Datum: x left, y rearward, z up, origin on the table.

- Lower half of a robot pet's head. It carries the head's load to an inner frame.
- Upper half: meets it at z 38; 84 wide, y −18 to −72, front corners radius 40. Its screw posts, 4.5 across with 1.6 pilots, end at z 55, at (±28, −46) and (±11, −61).
- Frame: underside z 18, screws at (±26.5, −34) and (±19.5, −51), entering 5. Round each screw a collar, 4.7 inside and 6.7 outside, reaches 1 further down over this piece's boss.
- Neck barrel: radius 15.5 about y −30, z 38, 29.2 wide, leaving through the back.
- The head nods about that axis. At 25° down this piece meets a ledge on the neck, 12.0 below the axis, and stops. The body's face is at y −10; 6 must stay free.
- Cloth and padding under the shell take 4.0.
- Load: 70 N lengthwise, which puts up to 41 N on each frame screw.
- Build rate: 20,000 a year.

This is a closed, smooth half shell at volume, so it is moulded in ABS with a 1.6 wall, and every feature draws straight up or down.

A flat floor at z 4, right on the padding, would keep the head from nodding down freely on a table: at 25° the chin would reach z −2.3 and lift the pet's front instead. So the floor starts at z 4.5, curves up at 34 from the nod axis as far as y −44, and rises forward at 25° from there. In a straight nod it never comes below z 4, and at the lower stop its front lies level there. A plain bend at y −37 would dip 0.7 into the padding halfway.

The cloth, padding and fur under the chin have to rise too, or they still meet the table first. This is asked of their designer: an underside 38 from the nod axis as far as y −46, and rising at 25° from there.

The back runs forward by 25° on its way down from the rim, so at the lower stop it is upright and still about 9 from the body. The back opens round the barrel with 0.7 to spare.

Outside draft is 5° and inside 1°. The wall swells to 2.3 at the rim, which leaves room for a locating lip 1.1 thick and 1.2 high.

The closing screws come from below. Four wells rise to z 55, and an 8 mm screw sits on a 2 mm floor at the top of each. Ribs tie the wells to the side walls.

Four bosses carry the frame, with pilots 6 deep. Under the front two, the rising floor leaves 1.2 of plastic. A boss alone would be bent by the lengthwise load, so 1.2 ribs run fore and aft from each, to the back wall and to a well or the floor.

The model, in build123d:

```python
"""Lower head shell."""

import functools
import math
from build123d import *

AXIS_Z, NOD_Y = 38, -30
NOD_RANGE = [-20, 25]
NOD_STOP = 25  # how far down the head nods before it meets the neck's ledge
WALL, RIB, LIP_H, LIP_T, PLAY = 1.6, 1.2, 1.3, 1.1, 0.2
DRAFT, INNER_DRAFT, RIB_DRAFT = 5, 1, 0.7  # more outside than inside: the wall swells to carry its lip
CORE_H, CORE_R, EDGE_R = 68, 24, 8
HEAD_W, HEAD_BACK, HEAD_FRONT, HEAD_PLAN_R, HEAD_LEAN = 84, -18, -72, 40, NOD_RANGE[1]  # the back slopes away from the rim, so this half stays 8 or more from the body; that can still pinch a finger
BOTTOM, TOP = AXIS_Z - CORE_H / 2, AXIS_Z + CORE_H / 2
PILOT_D = 1.6
CLEAR_D = 2.2
BOSS_D = 4.5
BOSS_DEEP = 5
WELL_D, WELL_BOSS_D, WELL_Z, WELL_FLOOR = 5.2, 8, 55, 2
HEAD_WELLS = [(s * x, y) for x, y in ((28, -46), (11, -61)) for s in (1, -1)]
BARREL_R = 15.5
BARREL_HALF = 14.6
BARREL_GAP = 0.7
FRAME_Z = 18
FRAME_RIB_Z = 16.5
FRAME_STEPS = [(30.5, -25), (30.5, -40), (23, -40), (23, -55), (14, -55), (14, -40)]
FRAME_SCREWS = [(s * x, y) for x, y in ((26.5, -34), (19.5, -51)) for s in (1, -1)]


def tan(degrees):
    return math.tan(math.radians(degrees))


def peg(x, y, tip, root, d):
    """A drafted boss or core, d across at its tip."""
    high = abs(root - tip)
    return Solid.make_cone(d / 2, d / 2 + high * tan(RIB_DRAFT), high, Plane((x, y, tip), z_dir=(0, 0, root - tip)))


def bore(x, y, z0, z1, d):
    return Solid.make_cylinder(d / 2, abs(z1 - z0), Plane((x, y, min(z0, z1))))


def pilot(x, y, mouth, end):
    """A deep pilot hole, which has its size halfway down the screw."""
    return peg(x, y, end, mouth, PILOT_D - (2 * abs(end - mouth) - BOSS_DEEP) * tan(RIB_DRAFT))


def rib(x0, x1, y0, y1, tip, root, at=Plane.XY):
    """A drafted block with these sizes at its tip."""
    grown = 2 * abs(root - tip) * tan(RIB_DRAFT)
    with BuildPart() as block:
        for z, more in ((tip, 0), (root, grown)):
            with BuildSketch(at.offset(z)):
                with Locations(((x0 + x1) / 2, (y0 + y1) / 2)):
                    Rectangle(abs(x1 - x0) + more, abs(y1 - y0) + more)
        loft(ruled=True)
    return block.part


def across(y):
    """The upright plane across the head at y; its normal points forward."""
    return Plane((0, y, AXIS_Z), x_dir=(1, 0, 0), z_dir=(0, -1, 0))


def beside(x):
    """The plane across the nod axis at x; its own x points rearward."""
    return Plane((x, NOD_Y, AXIS_Z), x_dir=(0, 1, 0), z_dir=(1, 0, 0))


HEAD = (HEAD_W, HEAD_BACK, HEAD_FRONT, HEAD_PLAN_R, HEAD_LEAN)


def plan_of(link, inset, short=0):
    """A link's outline on the split line: square toward the neck, where it may stop short, and round at the far end."""
    wide, near, far, radius, _ = link
    way = math.copysign(1, far - near)
    y0, y1 = near + way * short, far - way * inset
    with BuildSketch() as plan:
        with Locations((0, (y0 + y1) / 2)):
            Rectangle(wide - 2 * inset, abs(y1 - y0))
        fillet(plan.vertices().filter_by(lambda v: abs(v.Y - y1) < 0.01), radius - inset)
    return plan.sketch


def swell(draft):
    return (CORE_H / 2 - CORE_R) * (tan(DRAFT) - tan(draft))


@functools.cache
def hull(link, inset, side=1, draft=DRAFT):
    """The upper or lower half of the body or the head, inset from its outside."""
    wide, near, far, radius, lean = link
    if side < 0:
        upturned = hull(link, inset, 1, draft).mirror(Plane.XY.offset(AXIS_Z))
        with BuildPart() as lower:  # the floor curves round the nod axis, then rises forward: at the lower stop its front lies level on the padding
            add(upturned)
            with BuildSketch(Plane((0, NOD_Y, AXIS_Z), x_dir=(0, 1, -tan(NOD_STOP)), z_dir=(1, 0, 0))):
                with Locations((-wide / 2, 0)):
                    SlotCenterToCenter(wide, CORE_H - 2 * inset)
            extrude(amount=wide, both=True, mode=Mode.INTERSECT)
        return lower.part
    if far < near:
        return hull((wide, -near, -far, radius, lean), inset, 1, draft).mirror(Plane.XZ)
    x, y, high, reach = wide / 2 - radius, far - radius, CORE_H / 2 - inset, radius - inset - swell(draft)
    with BuildSketch() as section:
        Polygon((0, 0), (reach, 0), (reach - high * tan(draft), high), (0, high), align=None)
        fillet(section.vertices().group_by(Axis.Y)[-1].sort_by(Axis.X)[-1], CORE_R - inset)
    flank, end = (Plane((x, y, AXIS_Z), x_dir=way, z_dir=(way[1], -way[0], 0)) * section.face() for way in ((1, 0, 0), (0, 1, 0)))
    with BuildPart() as half:
        revolve(flank, Axis((x, y, 0), (0, 0, 1)), 90)
        extrude(flank, y - near + EDGE_R, dir=(0, -1, 0))
        extrude(end, x, dir=(-1, 0, 0))
        add(Solid.make_box(x, y - near + EDGE_R, high, Plane((0, near - EDGE_R, AXIS_Z))))
        mirror(about=Plane.YZ)
        split(bisect_by=Plane((0, near, AXIS_Z), z_dir=(0, 1, -tan(lean))).offset(inset))
        fillet(half.faces().sort_by(Axis.Y)[0].edges().sort_by(Axis.Z)[1:], EDGE_R - inset)
    return half.part


def shell_half(link, side, wells, fittings):
    """The wall with its lip, its screw bosses or wells, and the ribs and bosses that grow from it."""
    if side > 0:
        posts = [peg(x, y, WELL_Z, TOP, BOSS_D) for x, y in wells]
    else:
        posts = [peg(x, y, WELL_Z, BOTTOM, WELL_BOSS_D) for x, y in wells]
        posts += [rib(x, math.copysign(link[0], x), y - RIB / 2, y + RIB / 2, BOTTOM + CORE_R, BOTTOM) for x, y in wells]
    rim = WALL + swell(INNER_DRAFT)
    within = hull(link, WALL / 2, 1) + hull(link, WALL / 2, -1)
    with BuildPart() as shell:
        add(hull(link, 0, side))
        add(hull(link, WALL, side, INNER_DRAFT), mode=Mode.SUBTRACT)
        with BuildSketch(Plane.XY.offset(AXIS_Z)):
            add(plan_of(link, rim - LIP_T - (side > 0) * PLAY / 2, short=EDGE_R + WALL - side * PLAY / 2))
            if side < 0:
                add(plan_of(link, rim), mode=Mode.SUBTRACT)
        extrude(amount=LIP_H + side * PLAY / 2, mode=Mode.SUBTRACT if side > 0 else Mode.ADD)
        add([fitting & within for fitting in posts + fittings])
        for x, y in wells:
            if side > 0:
                add(pilot(x, y, WELL_Z, TOP) & hull(link, WALL), mode=Mode.SUBTRACT)
            else:
                add([peg(x, y, WELL_Z - WELL_FLOOR, 0, WELL_D), bore(x, y, AXIS_Z, WELL_Z, CLEAR_D)], mode=Mode.SUBTRACT)
    return shell.part


def barrel_notch(gap=BARREL_GAP):
    """The back of the head opens round the neck's barrel."""
    radius, half = BARREL_R + gap, BARREL_HALF + gap
    with BuildPart() as notch:
        with BuildSketch(across(NOD_Y)):
            Polygon(*[(s * (half + radius * tan(RIB_DRAFT) * (1 - 2 * abs(t))), 2 * s * t * radius) for s in (1, -1) for t in (-1, 0, 1)], align=None)
        extrude(amount=2 * radius, both=True)
        with Locations(beside(0)):
            Cylinder(radius, 4 * half, mode=Mode.INTERSECT)
    return notch.part


def frame_bosses():
    """Two rows of bosses carry the frame. Ribs tie them fore and aft: the rear row to a well and the back wall, the front row to floor and back wall."""
    ends = [HEAD_WELLS[0][1] + WELL_D / 2 + RIB] * 2 + [FRAME_STEPS[3][1] - 2] * 2
    ribs = [rib(x - RIB / 2, x + RIB / 2, end, HEAD_BACK, FRAME_RIB_Z, BOTTOM) for (x, _), end in zip(FRAME_SCREWS, ends)]
    return [peg(x, y, FRAME_Z, BOTTOM, BOSS_D) for x, y in FRAME_SCREWS] + ribs


with BuildPart() as shell:
    add(shell_half(HEAD, -1, HEAD_WELLS, frame_bosses()))
    add([bore(x, y, FRAME_Z, FRAME_Z - BOSS_DEEP - 1, PILOT_D) for x, y in FRAME_SCREWS], mode=Mode.SUBTRACT)
    add(barrel_notch(), mode=Mode.SUBTRACT)

result = shell.part
```
